A foam tube rack, 255 x 140 x 64 mm with square corners, has to ride on a mixer's tray that shakes it sideways at 20 g. This pad sits between them and passes on the drive, about 205 N with a full rack. The tray measures 316 x 192 mm between rims that rise 17 mm above its floor. From the floor stand four M4 button heads, 7.6 mm wide and 2.2 mm high, on a 40 mm circle round the centre at 45° to the sides, and four M6 heads, 3.3 mm high, on a 300 x 144 mm grid. Users lift rack and pad out by hand, without tools, and wash them in mild detergent.

Friction fails at 20 g, so both joints work by shape and a light squeeze. The pad is 318 x 194 mm, wedged 1 mm per side between the rims. A pocket 20 mm deep, 0.25 mm tight per side, takes the rack; its short wall carries 205 N at about 0.09 MPa. Firm closed-cell EVA, 0.25 MPa at a quarter's squeeze, stands that and doesn't soak up washing water.

The pad is sliced 25 mm thick and the pocket is milled. A round cutter can't leave square corners, so 10 mm reliefs at the pocket's corners let the rack seat. A 2 mm chamfer leads it in.

Only 5 mm of foam is left under the rack, so the four M4 heads get 10 mm through holes. The M6 heads lie under the full thickness, which simply gives way over them.

The model, in OpenSCAD:

```openscad
// Lower pad. Pad and rack are of firm closed-cell EVA foam of 150 kg/m3, 0.25 MPa at a quarter's squeeze

$fn = 96;

HOLDER_PCD = 40;
TRAY_W = 322;
TRAY_D = 198;
TRAY_T = 3;
PAD_T = 25;
RACK_W = 255;
RACK_D = 140;
// the rims grip the pad, and its pocket grips the rack
PAD_SQUEEZE = 1;
POCKET = 20;
POCKET_SQUEEZE = 0.25;
POCKET_LEAD = 2;
RELIEF_D = 10;
LOWER_W = TRAY_W - 2 * (TRAY_T - PAD_SQUEEZE);
LOWER_D = TRAY_D - 2 * (TRAY_T - PAD_SQUEEZE);
POCKET_SIZE = [RACK_W - 2 * POCKET_SQUEEZE, RACK_D - 2 * POCKET_SQUEEZE];
eps = 0.01;

module corners(size) {
    for (j = [-1, 1], i = [-1, 1])
        translate([i * size[0] / 2, j * size[1] / 2])
            children();
}

module ring_of(pcd, count, start = 0) {
    for (k = [0 : count - 1])
        rotate(start + 360 * k / count)
            translate([pcd / 2, 0])
                children();
}

// Pocket with a chamfered mouth and round reliefs in its corners
module pocket() {
    lead = POCKET_LEAD + eps;

    translate([0, 0, PAD_T - POCKET]) {
        linear_extrude(POCKET + eps)
            square(POCKET_SIZE, center = true);
        corners(POCKET_SIZE)
            cylinder(d = RELIEF_D, h = POCKET + eps);
    }
    translate([0, 0, PAD_T - POCKET_LEAD])
        linear_extrude(lead, scale = [1 + 2 * lead / POCKET_SIZE[0], 1 + 2 * lead / POCKET_SIZE[1]])
            square(POCKET_SIZE, center = true);
}

difference() {
    translate([-LOWER_W / 2, -LOWER_D / 2, 0])
        cube([LOWER_W, LOWER_D, PAD_T]);
    pocket();
    // through holes over the tray's four M4 heads
    ring_of(HOLDER_PCD, 4, 45)
        translate([0, 0, -eps])
            cylinder(d = RELIEF_D, h = PAD_T + 2 * eps);
}
```
